We need 600 wheels a year for the middle stage of an oil-filled gearbox in a bar bending machine. The wheel meshes at 135 mm centres with a 19-tooth pinion of module 3, 46 mm wide, with +0.3 profile shift, and needs a ratio close to 3.7. It is shrunk onto a 48.08 mm shaft seat with one 14 × 9 × 45 key, between a shoulder and a spacer 50 mm apart; the pinion is centred between them. From that middle plane, other wheels leave 39 mm free above and 29 mm below. The wheel passes 1,080 N m in the heaviest bend and 1,890 N m at a stall, in both directions at 26 rpm.

At 135 mm centres and module 3 the pair has 90 teeth, so this wheel has 71 and the ratio is 3.74. The profile shift is −0.3 to suit the pinion. The tooth force is 1,080 / 0.1065 = 10.1 kN; over a 40 mm face that is about 250 N per millimetre, which calls for quenched and tempered 42CrMo4 with hardened teeth. Against the 57 mm pinion the flanks see 190 × 2.5 × √(10,100 / (40 × 57) × 4.74 / 3.74), about 1,120 MPa, and tempered steel endures only some 700. As specified, the teeth are cut at the tempered hardness and are not hardened afterwards, so they will pit under frequent heavy bends. They must be induction hardened after hobbing, roots included, to about 52 HRC, which endures some 1,150 MPa; the pinion's teeth need the same. The pinion overlaps the face by 3 mm a side.

A solid blank 217 mm across would waste much of its steel, so the wheel is sand cast with a 14 mm web, then quenched and tempered, turned, broached and hobbed. The hollows beside the web stay as cast, with 7° of draft and 6 mm fillets. At least 10 mm of rim remains under the tooth roots.

The hub is 84 mm across at the web and 50 mm long, filling the space between shoulder and spacer. Its 48 mm bore gives 0.08 mm of interference, which shares the torque with the key.

CAD program (build123d, mm):

```python
"""Slow gear. On the slow shaft: the wheel of the middle stage."""

from math import atan2, cos, degrees, hypot, pi, radians, sin, sqrt, tan
from build123d import *

def polar(radius, angle, about=(0, 0)):
    """The point at a radius and angle from another."""
    return (about[0] + radius * cos(radians(angle)), about[1] + radius * sin(radians(angle)))


KEYS = {25: (8, 7, 4, 3.3, 40), 28: (8, 7, 4, 3.3, 50), 38: (10, 8, 5, 3.3, 32), 48: (14, 9, 5.5, 3.8, 45),
        70: (20, 12, 7.5, 4.9, 100), 80: (22, 14, 9, 5.4, 63)}  # DIN 6885 by shaft: width, height, depth in shaft and hub, length
KEY_ROOT = 0.5  # radius in a keyway's corners, and chamfer of its key
MIDDLE = dict(module=3, pinion=19, wheel=71, face=40, web=14, hub_d=84, hub_l=50, bore=48, keys=1, z=504)
SLOW = dict(module=5, pinion=14, wheel=66, face=60, web=16, hub_d=130, hub_l=70, bore=80, keys=2, z=573)
PRESSURE_ANGLE, SHIFT, BACKLASH, ROOT_RADIUS = 20, 0.3, 0.04, 0.3  # the last three in modules; pinions shift out, wheels in
LEAD_IN = 1
WEB_DRAFT, WEB_FILLET, SLING_HOLES, SLING_HOLE_D = 7, 6, 4, 40  # the wheels' webs stay as cast


def web_span(stage):
    return stage["hub_d"] / 2, round(stage["module"] * (stage["wheel"] / 2 - 5.5))


def tip_d(stage, which):
    return stage["module"] * (stage[which] + 2 + 2 * (SHIFT if which == "pinion" else -SHIFT))


DRAFT = 1.5
SIDES = (-1, 1)


def half_section(points):
    """A section (radius, z) to revolve about Z."""
    with BuildSketch(Plane.XZ) as section:
        with BuildLine():
            Polyline(*points, close=True)
        make_face()
    return section.sketch


def tooth_gaps(module, teeth, shift, z=0):
    """The gaps between involute teeth, with the root that the hob leaves; one tooth lies on +X."""
    alpha, pitch_r, rho = radians(PRESSURE_ANGLE), module * teeth / 2, ROOT_RADIUS * module
    clear_r, root_depth = pitch_r + (1.1 + shift) * module, (1.25 - shift) * module

    def hob_half_width(depth):
        return (pi / 4 + BACKLASH / 2) * module - (depth + shift * module) * tan(alpha)

    def cut_by(across, depth, normal):
        """Radius, and angle from the gap's middle, of the point that this point of the hob cuts."""
        reach = depth / tan(normal)
        return hypot(reach, pitch_r - depth), degrees(atan2(reach, pitch_r - depth) - (reach - across) / pitch_r)

    flank_depth = root_depth - rho * (1 - sin(alpha))
    clear_depth = (pitch_r * sin(alpha) - sqrt(clear_r**2 - (pitch_r * cos(alpha)) ** 2)) * sin(alpha)
    land = hob_half_width(flank_depth) - rho * cos(alpha)
    root = [cut_by(land + rho * cos(n), root_depth - rho * (1 - sin(n)), n) for n in map(radians, (90, 45, PRESSURE_ANGLE))]
    flank = [cut_by(hob_half_width(d), d, alpha) for d in (flank_depth + (clear_depth - flank_depth) * k / 4 for k in range(5))]
    with BuildSketch() as gap:
        with BuildLine():
            for side in SIDES:
                ThreePointArc(*(polar(r, side * a) for r, a in root))
                Spline(*(polar(r, side * a) for r, a in flank))
            for r, a in (root[0], flank[-1]):
                CenterArc((0, 0), r, -a, 2 * a)
        make_face()
    with BuildSketch(Plane.XY.offset(z)) as gaps:
        with PolarLocations(0, teeth, 180 / teeth):
            add(gap.sketch)
    return gaps.sketch


def keyed_bore(d, length, keys=1):
    """A hub's bore from z = 0 up, with a lead-in at each end and its DIN 6885 keyways, the first on +X."""
    width, _, _, depth, _ = KEYS[d]
    with BuildPart() as bore:
        revolve(half_section([(0, 0), (d / 2 + LEAD_IN, 0), (d / 2, LEAD_IN), (d / 2, length - LEAD_IN), (d / 2 + LEAD_IN, length), (0, length)]), Axis.Z)
        with BuildSketch(), PolarLocations(0, keys):
            RectangleRounded(d / 2 + depth, width, KEY_ROOT, align=(Align.MIN, Align.CENTER))
        extrude(amount=length)
    return bore.part


def web_hollows(hub, rim, web, depth, z=0):
    """The sections of a cast wheel's two hollows, between the radii of hub and rim at a web that lies about z."""
    spread = depth * tan(radians(WEB_DRAFT))
    with BuildSketch(Plane.XZ.shift_origin((0, 0, z))) as hollows:
        Polygon((hub, web / 2), (rim, web / 2), (rim + spread, web / 2 + depth), (hub - spread, web / 2 + depth), align=None)
        fillet(hollows.vertices().group_by(Axis.Y)[0], WEB_FILLET)
        mirror(about=Plane.XZ)
    return hollows.sketch


def web_hole(d, web):
    """A cast hole, drafted both ways from the middle of a web."""
    mouth = d / 2 + web * tan(radians(2 * DRAFT))
    with BuildPart() as hole:
        revolve(half_section([(0, -web), (mouth, -web), (d / 2, 0), (mouth, web), (0, web)]), Axis.Z)
    return hole.part


def gear_hollows(stage):
    """What the sand leaves open in a stage's wheel; the heavy one has holes for a sling."""
    (hub, rim), web = web_span(stage), stage["web"]
    with BuildPart() as hollows:
        revolve(web_hollows(hub, rim, web, stage["hub_l"] / 2), Axis.Z)
        if stage is SLOW:
            with PolarLocations((hub + rim) / 2, SLING_HOLES, 45):
                add(web_hole(SLING_HOLE_D, web))
    return hollows.part


def gear_blank(stage):
    """A stage's wheel before hobbing, about its middle: rim, web and keyed hub."""
    with BuildPart() as blank:
        Cylinder(tip_d(stage, "wheel") / 2, stage["face"])
        chamfer(blank.edges().filter_by(GeomType.CIRCLE), LEAD_IN)
        Cylinder(stage["hub_d"] / 2, stage["hub_l"])
        add(gear_hollows(stage), mode=Mode.SUBTRACT)
        with Locations((0, 0, -stage["hub_l"] / 2)):
            add(keyed_bore(stage["bore"], stage["hub_l"], stage["keys"]), mode=Mode.SUBTRACT)
    return blank.part


stage = MIDDLE

with BuildPart() as gear:
    add(gear_blank(stage))
    extrude(tooth_gaps(stage["module"], stage["wheel"], -SHIFT), stage["face"], both=True, mode=Mode.SUBTRACT)

result = gear.part
```
